Under a robot's neck plate a servo turns a toothed pulley, and this piece supports the pulley's free lower end so that the belt's pull, up to 175 N plus its tension, stays off the servo's shaft. With the pulley's axis and the underside of the servo's mounting plate as datum, and x along the belt, the plate has M4 threads at x = 12 and -12, y = -40 and 56 mm; a pin tapped M5, 15 mm across at its foot and with a 12 mm end that fits the pulley's bearing closely, must stand on a level 25 mm down, the pull acts 16.5 mm down, the pulley's flange is 50 mm across, and the servo's screw heads reach y = 42 mm. The pin has to find the bearing's centre by itself during assembly; indoors, 200 a year.

The pin needs a floor below the pulley, and the belt needs a way out along x. A hat-shaped strip gives both: floor, two legs and two feet, laser-cut from 2.5 mm 5052-H32 and bent.

The legs stand at y = -30 and 46 mm. The near one clears the pulley's flange by 3.7 mm, and the far one stands behind the servo's screw heads. The strip is 40 mm wide along x, so the belt pulls on the legs edge-on, where they are stiff: 175 N x 16.5 mm = 2.9 N m, under 3 MPa even in the nearer leg, which takes 60 % of it. The feet work harder: that leg's 1.75 N m goes into two screws 24 mm apart as 73 N each, 10 mm from the leg, and bends 20 mm of the foot's width at 35 MPa. The belt's tension comes on top. Even if it doubles the load, the foot sees 70 MPa, and 5052-H32 yields at about 190 MPa.

The feet's holes are 4.5 mm for M4 and are drilled after bending. That lets the bridge shift 0.25 mm any way until the pin sits freely in the bearing, and then the screws are tightened. One 5.5 mm hole in the floor takes the pin's M5 screw. In it the pin can stand 0.25 mm off centre, and the servo another 0.2 mm in its own screw holes, together more than the feet can take up. So the pin's screw too stays just loose enough for the pin to slide until it sits in the bearing, which gives another 0.25 mm. The feet are tightened first, then the pin's screw from below.

The model, in build123d:

```python
"""Pulley bridge. The origin is on the pulley's axis at the top of the floor, where the pin stands; z is up, and the underside of the servo's mounting plate is at z = 25."""

import math
from build123d import *

YOKE_T = 2.5
HORN_H = 6
NECK_PLATE_Z = 1198
NECK_PLATE_T = 4
PULLEY_H = 21
PAN_SERVO_Z = NECK_PLATE_Z - NECK_PLATE_T
PULLEY_Z = PAN_SERVO_Z - HORN_H - PULLEY_H
SERVO_PLATE_T = 4
OUTBOARD_Z = 2.5
BRIDGE_W = 40
BRIDGE_LEGS = (-30, 46)
BRIDGE_FOOT = 16
BRIDGE_PIN_H = 4.5
BRIDGE_Z = PULLEY_Z + OUTBOARD_Z - BRIDGE_PIN_H
BRIDGE_SCREWS = [(x, leg + math.copysign(10, leg)) for x in (12, -12) for leg in BRIDGE_LEGS]
CUT = Mode.SUBTRACT


def barrel(d, z0, z1, at=((0, 0),), mode=Mode.ADD, on=Plane.XY):
    """Cylinders from z0 to z1 over points of a plane: bosses, or holes."""
    with Locations(*[on.location * Pos(x, y, (z0 + z1) / 2) for x, y in at]):
        Cylinder(d / 2, abs(z1 - z0), mode=mode)


def outline(points, r=0):
    """A flat face through points; r rounds the corners that have no radius of their own as a third number."""
    face = Face(Wire.make_polygon([p[:2] for p in points]))
    for x, y, *own in points:
        if radius := (own[0] if own else r):
            face = face.fillet_2d(radius, [face.vertices().sort_by_distance((x, y, 0))[0]])
    return face


def bent(points, t):
    """The section of a sheet whose middle runs through points, with an inside radius of one thickness."""
    ways = [(Vector(b) - Vector(a)).normalized() for a, b in zip(points, points[1:])]
    sides = {1: [], -1: []}
    for p, a, b in zip(points, ways[:1] + ways, ways + ways[-1:]):
        across, turn = Vector(-a.Y - b.Y, a.X + b.X) * (t / 2 / (1 + a.dot(b))), a.cross(b).Z
        for side, run in sides.items():
            run.append((p[0] + side * across.X, p[1] + side * across.Y, 0 if abs(turn) < 1e-9 else t if side * turn > 0 else 2 * t))
    return outline(sides[1] + sides[-1][::-1])


# takes the belt's pull off the servo's shaft; it centres itself on the bearing before its screws are tightened
(front, rear), floor, foot = BRIDGE_LEGS, -YOKE_T / 2, PAN_SERVO_Z - SERVO_PLATE_T - BRIDGE_Z - YOKE_T / 2
section = [(front - BRIDGE_FOOT, foot), (front, foot), (front, floor), (rear, floor), (rear, foot), (rear + BRIDGE_FOOT, foot)]
with BuildPart() as part:
    extrude(Plane.YZ * bent(section, YOKE_T), BRIDGE_W / 2, both=True)
    barrel(5.5, -YOKE_T, 0, mode=CUT)
    barrel(4.5, foot - YOKE_T, foot + YOKE_T, BRIDGE_SCREWS, CUT)

result = part.part
```
